A brass carriage slides sideways along the rear of a microscope stage, guided by a dovetail tongue. The stage plate forms the front flank of its groove. Your part forms the rear flank, and is set in assembly until only a grease film of 0.01 mm remains.

Datum: the tongue's centreline, the groove floor and the middle of the pocket for this part. The rear flank leans over the tongue at 60° and meets the floor 4.5 mm behind the centreline. The part lies on the floor, in a pocket 88 mm long and open to the rear. The stage has M2.5 threads there, 10 mm behind the centreline, at the middle and 35 mm to each side. The carriage passes 3 mm above the floor and reaches 7 mm behind the centreline.

If the stage knob is forced with 0.2 N m, its pinion (5 mm pitch radius, 20° teeth) also pushes the carriage rearwards. Annual quantity: 4,000.

The tooth force is 200 / 5 = 40 N, and its rearward share is 40 x tan 20° = 15 N. A thin strip can take that if it is stiff and well clamped, so I use steel, which also runs well on the brass tongue.

The strip is sawn from free-cutting bar, 86 mm long, 10 mm wide and 2.5 mm thick. That leaves 1 mm at each end of the pocket and 0.5 mm under the carriage. One long edge is milled to the 60° flank, with a blunt land of about 0.4 mm at the top in place of a knife edge.

Three 2.9 mm holes take the M2.5 screws and let the strip move 0.2 mm either way for setting. The 4.5 mm screw heads stand on top of the strip, 0.75 mm behind the carriage, so they need no counterbore and can be reached during adjustment. Blackening finishes the part.

CAD program (CadQuery, mm):

```python
"""Cross gib. Z = 0 is the stage's top face and the rear is toward -X.

The datum (tongue's centreline, middle of the pocket, groove floor) lies at x = -78, y = 3, z = -6.8.
"""

from math import radians, tan
import cadquery as cq

FLANK = tan(radians(30))  # 60 degree dovetails

STAGE_HALF = 70
CARRIAGE_TOP = 0.2  # the carriage's top stands this far above the stage's top face
LEDGE_Z = CARRIAGE_TOP - 4
TONGUE_X = -78
TONGUE_HALF = 4.5
TONGUE_Z = CARRIAGE_TOP - 7
CROSS_GIB = (-91.3, -81.3, -40, 46, TONGUE_Z, TONGUE_Z + 2.5)
CROSS_GIB_HOLES = [(-88, sum(CROSS_GIB[2:4]) / 2 + 35 * k) for k in (-1, 0, 1)]


def block(x0, x1, y0, y1, z0, z1):
    return cq.Workplane("XY", origin=(x0, y0, z0)).box(x1 - x0, y1 - y0, z1 - z0, centered=False)


def dovetail(half, floor, mouth, middle=0):
    narrow = half - abs(mouth - floor) * FLANK
    return [(middle - half, floor), (middle + half, floor), (middle + narrow, mouth), (middle - narrow, mouth)]


tongue = (
    cq.Workplane("XZ")
    .polyline(dovetail(TONGUE_HALF, TONGUE_Z, LEDGE_Z, TONGUE_X))
    .close()
    .extrude(STAGE_HALF, both=True)
)
drills = (
    cq.Workplane("XY", origin=(0, 0, TONGUE_Z))
    .pushPoints(CROSS_GIB_HOLES)
    .circle(2.9 / 2)
    .extrude(3.5)
)

result = block(*CROSS_GIB).cut(tongue).cut(drills)
```
